Two identical covers, one turned round, enclose the robot's chassis; 120 a year. Datum: robot centre, on the ground, y forward.

- Frame plate at z = 254: octagon with corners (255.5, ±308) and (91.6, ±358.5). Brackets to it are welded on later.
- Bumper below, top at z = 99.
- The deck's edge above: z = 280 at the ends, arching from y = ±245 to 308 in the middle.
- A battery 136 wide, z = 102 to 238, slides out forward. Its strap screws, at x = ±79 and z = 170, need a key from outside.
- End doors: M4 screws at x = 78, z = 116 and 264.
- Corner blocks: M4 screws at z = 110, at y = ±293 on the side and 24 mm past the corner on the slanted face.
- Lamps shine through each corner, z = 225 to 248, about 100 mm along the slant and 70 along the side.

It takes knocks and rain, but no structural load.

A cover that wraps half the chassis could be three panels, but each joint would need fixings and a seal. I fold it from one sheet of 2 mm 5052 aluminium, which bends without cracking. It has four bends of 8 mm inside radius. Its outer face lies at x = 258, so the inside clears the frame plate by 0.5 mm.

All openings are laser-cut in the flat. Each end leaves a door opening 71 mm from the centre line, 3 mm beside the battery, with a small notch for the strap's key. Above z = 254 a strip 26 mm high runs on to meet the other shell, with 0.4 mm between them.

The lower edge at z = 100 clears the bumper, and the top follows the deck's arch. The lamp slots run round the corners with slanted ends.

Two millimetres hold fewer than three turns of M4, so the screw holes are 5.4 mm, for pressed-in nuts. Edges that hands meet are broken by 0.3 mm.

CAD program (CadQuery, mm):

```python
"""Side shell. Its ends frame the two doors, and meet those of the other shell above them."""

import cadquery as cq

LENGTH = 800
WIDTH = 523
CLINCH_HOLE = {3: 4.2, 4: 5.4, 5: 6.4}
EDGE_BREAK, FIXING_HOLES = 0.3, (2.9, 30)  # on cut edges that a hand meets; holes between these sizes take fixings, and stay square
SKIN = 2
SHELL_X, SHELL_Y, NOSE_X, NOSE_Y, SHELL_R = 258, 310, 92, 363, 8
SHELL_Z0, SHELL_Z1, ARCH_Z, ARCH_Y = 100, 280, 308, 245
PANEL_LAP = 71
PANEL_SCREWS = [(x, z) for x in (-78, 78) for z in (116, 264)]  # those in front are painted white
LAMP_Z0, LAMP_Z1, LAMP_NOSE, LAMP_SIDE, LAMP_SLANT = 225, 248, 104, 72, 16
BLOCK_Y = 284
BLOCK_SCREW_Z = 110
MAIN_Z = 254
BATTERY, BATTERY_Z = (136, 256, 136), 102  # it lies over the drive axle, and slides out forward above the bumper
STRAP_Z = BATTERY_Z + BATTERY[2] / 2
STRAP_SCREWS = [(-79, STRAP_Z), (79, STRAP_Z)]

SHELL_PATH = [(NOSE_X, -NOSE_Y), (SHELL_X, -SHELL_Y), (SHELL_X, SHELL_Y), (NOSE_X, NOSE_Y)]
FACET_WAY = cq.Vector(NOSE_X - SHELL_X, NOSE_Y - SHELL_Y, 0).normalized()
FACET = cq.Plane((SHELL_X, SHELL_Y, 0), FACET_WAY, FACET_WAY.cross(cq.Vector(0, 0, 1)))  # front right facet: x from the corner inward, y up


def arch():
    """Side view of the deck: flat ends, arched between y = -ARCH_Y and ARCH_Y."""
    end, top = NOSE_Y + 20, SHELL_Z1
    return (
        cq.Workplane("YZ")
        .polyline([(-ARCH_Y, top), (-end, top), (-end, 0), (end, 0), (end, top), (ARCH_Y, top)])
        .threePointArc((0, ARCH_Z), (-ARCH_Y, top))
        .close()
        .extrude(WIDTH)
        .edges("|X")
        .filter(lambda e: abs(abs(e.Center().y) - ARCH_Y) < 0.1)
        .fillet(150)
    )


def corner_cuts():
    """The slanted lamp slot round the front right corner, and the screw holes of the block below it."""
    depth = 12
    facet = (
        cq.Workplane(FACET)
        .workplane(offset=-depth)
        .polyline([(0, LAMP_Z0), (LAMP_NOSE, LAMP_Z0), (LAMP_NOSE - LAMP_SLANT, LAMP_Z1), (0, LAMP_Z1)])
        .close()
        .extrude(2 * depth)
        .moveTo(24, BLOCK_SCREW_Z)
        .circle(CLINCH_HOLE[4] / 2)
        .extrude(2 * depth)
    )
    back = SHELL_Y - LAMP_SIDE
    side = (
        cq.Workplane("YZ", origin=(SHELL_X - depth, 0, 0))
        .polyline([(back + LAMP_SLANT, LAMP_Z0), (SHELL_Y, LAMP_Z0), (SHELL_Y, LAMP_Z1), (back, LAMP_Z1)])
        .close()
        .extrude(2 * depth)
        .moveTo(BLOCK_Y + 9, BLOCK_SCREW_Z)
        .circle(CLINCH_HOLE[4] / 2)
        .extrude(2 * depth)
    )
    return facet.union(side)


def break_edges(sheet, thickness, size):
    """Both edges of every cut but the holes for fixings."""
    across = lambda edge: abs(edge.Length() - thickness) < 0.01
    fixing = lambda edge: edge.IsClosed() and FIXING_HOLES[0] < 2 * edge.radius() < FIXING_HOLES[1]
    return (
        sheet.faces()
        .filter(lambda face: any(map(across, face.Edges())))
        .edges()
        .filter(lambda edge: not (across(edge) or fixing(edge)))
        .chamfer(size)
    )


# the bent sheet, open at the bottom, the top and towards the other shell
shell = (
    cq.Workplane("XY", origin=(0, 0, SHELL_Z0))
    .polyline([(0.2, -NOSE_Y), *SHELL_PATH, (0.2, NOSE_Y)])
    .close()
    .extrude(ARCH_Z - SHELL_Z0 + 5)
    .edges("|Z and (not <X)")
    .fillet(SHELL_R + SKIN)
    .faces("<X or |Z")
    .shell(-SKIN)
    .intersect(arch())
)

door = cq.Workplane("XY").box(2 * PANEL_LAP, LENGTH, 2 * MAIN_Z).edges("|Y").fillet(4)
strap_slot = (
    cq.Workplane("XY", origin=(0, 0, STRAP_Z))
    .box(2 * STRAP_SCREWS[1][0] + 10, LENGTH, 12)
    .edges("|Y")
    .fillet(4)
)  # for the key of the battery strap
shell = shell.cut(door).cut(strap_slot)

corner = corner_cuts()
shell = shell.cut(corner).cut(corner.mirror("XZ"))

panel_holes = (
    cq.Workplane("XZ", origin=(0, LENGTH / 2, 0))
    .pushPoints(PANEL_SCREWS[2:])
    .circle(CLINCH_HOLE[4] / 2)
    .extrude(LENGTH)
)
shell = shell.cut(panel_holes)

result = break_edges(shell, SKIN, EDGE_BREAK)
```
